- Swinging arm that carries the rear caster of a 1.1 kg robot, so that the drive wheels stay on uneven floors.
- Datum: pivot axis; distances rearward and up, in mm.
- Pivot: a fixed brass sleeve, 5 across and 12 long, between two cheeks.
- Caster: plate 38 × 32, centred 68 behind the pivot, its top 3 above it. M3 holes at 30 × 24. Within 13 of its centre, the ball race stands 1 proud.
- Spring: 7 outside, 5.8 inside, standing 26 behind the pivot, 10 long at rest between the arm and a plate above; 2.9 N.
- That plate's underside is 10 above the pivot and reaches 14.5 ahead of it. The deck is 13 above.
- Travel at the caster: at least 5 up and 2.5 down, with a stop at each end.
- Room: 26 wide at 38 behind the pivot, 42 wide around the caster.
- The upper stop may take the robot's 11 N. 5 a year.

A hinge, a spring seat, a caster pad and two stops in one small piece suit printing; at five a year a mould is out of the question. PA12 is tough and slides well on a brass sleeve. The bore is drilled after printing to 5.1 mm, since slack there grows many times over at the caster.

The hub is 11.4 mm wide, 0.6 less than the sleeve, so the cheeks clamp the sleeve and the arm stays free.

The pad is 39 × 35 × 3 mm, with a 1.3 mm deep recess for the race. The caster's screws are countersunk, so that the pad itself meets the deck, after 5.6 mm of rise. A tail reaches 12 mm ahead of the pivot and stops 0.5 mm under the plate, which limits the drop to 2.9 mm.

The body is 5 mm deep under the spring, and its top face lies level with the pivot there to give the coil its 10 mm. A tapered spigot, 5.2 mm at its root, centres the coil.

CAD program (CadQuery, mm):

```python
"""Caster arm. The pad stops on the deck when the caster rises, and the tail on the mount when it drops."""

import math
import cadquery as cq

DECK_Z = 44
M3_HOLE = 3.4
SUNK_HEAD_D = 6.72  # ISO 10642
CASTER_Y = 50
CASTER_H = 34
PLATE_HOLES = (30, 24)
RACE_R = 10
ARM_Y, ARM_Z, ARM_W, ARM_HUB_R = -18, 31, 11.4, 5
ARM_PAD, ARM_PAD_T, RACE_ROOM = (39, 35), 3, 1.3
TAIL_L, TAIL_H, TAIL_GAP = 12, 4, 0.5
PIVOT_D = 5
PIVOT_PLAY = 0.1
MOUNT_T = 3
COIL_Y = 26
COIL_D = 7
SPIGOT_D, SPIGOT_H = 5.2, 2.5
ARM_L, PAD_Z, MOUNT_Z = CASTER_Y - ARM_Y, CASTER_H - ARM_Z, DECK_Z - MOUNT_T - ARM_Z


def polar(radius, angle):
    return radius * math.cos(math.radians(angle)), radius * math.sin(math.radians(angle))


def bar(points):
    return cq.Workplane("YZ").polyline(points).close().extrude(ARM_W / 2, both=True)


front, top, tail, ramp = ARM_L - ARM_PAD[1] / 2, PAD_Z + ARM_PAD_T, MOUNT_Z - TAIL_GAP, COIL_Y + COIL_D
arm = (
    bar([(0, -ARM_HUB_R), (front - PAD_Z - ARM_HUB_R, -ARM_HUB_R), (front, PAD_Z), (front, top), (ramp + top, top), (ramp, 0), (0, 0)])
    .union(bar([(-TAIL_L, tail), (-TAIL_L, tail - TAIL_H), polar(ARM_HUB_R, 225), polar(ARM_HUB_R, 60), (TAIL_H - TAIL_L, tail)]))
    .union(cq.Workplane("YZ").circle(ARM_HUB_R).extrude(ARM_W / 2, both=True))
    .cut(cq.Workplane("YZ").circle((PIVOT_D + PIVOT_PLAY) / 2).extrude(ARM_W / 2, both=True))
    .edges(cq.selectors.RadiusNthSelector(0))
    .chamfer(0.4)
)
pad = (
    cq.Workplane("XY", origin=(0, ARM_L, PAD_Z))
    .rect(*ARM_PAD)
    .extrude(ARM_PAD_T)
    .edges("|Z")
    .fillet(4)
    .faces("<Z")
    .workplane(origin=(0, ARM_L, PAD_Z))
    .circle(RACE_R + 3)
    .cutBlind(-RACE_ROOM)
    .faces(">Z")
    .workplane(origin=(0, ARM_L, top))
    .rect(*PLATE_HOLES, forConstruction=True)
    .vertices()
    .cskHole(M3_HOLE, SUNK_HEAD_D, 90)
)
spigot = cq.Workplane(obj=cq.Solid.makeCone(SPIGOT_D / 2, SPIGOT_D / 2 - 0.5, SPIGOT_H, pnt=cq.Vector(0, COIL_Y, 0)))

result = arm.union(pad).union(spigot)
```
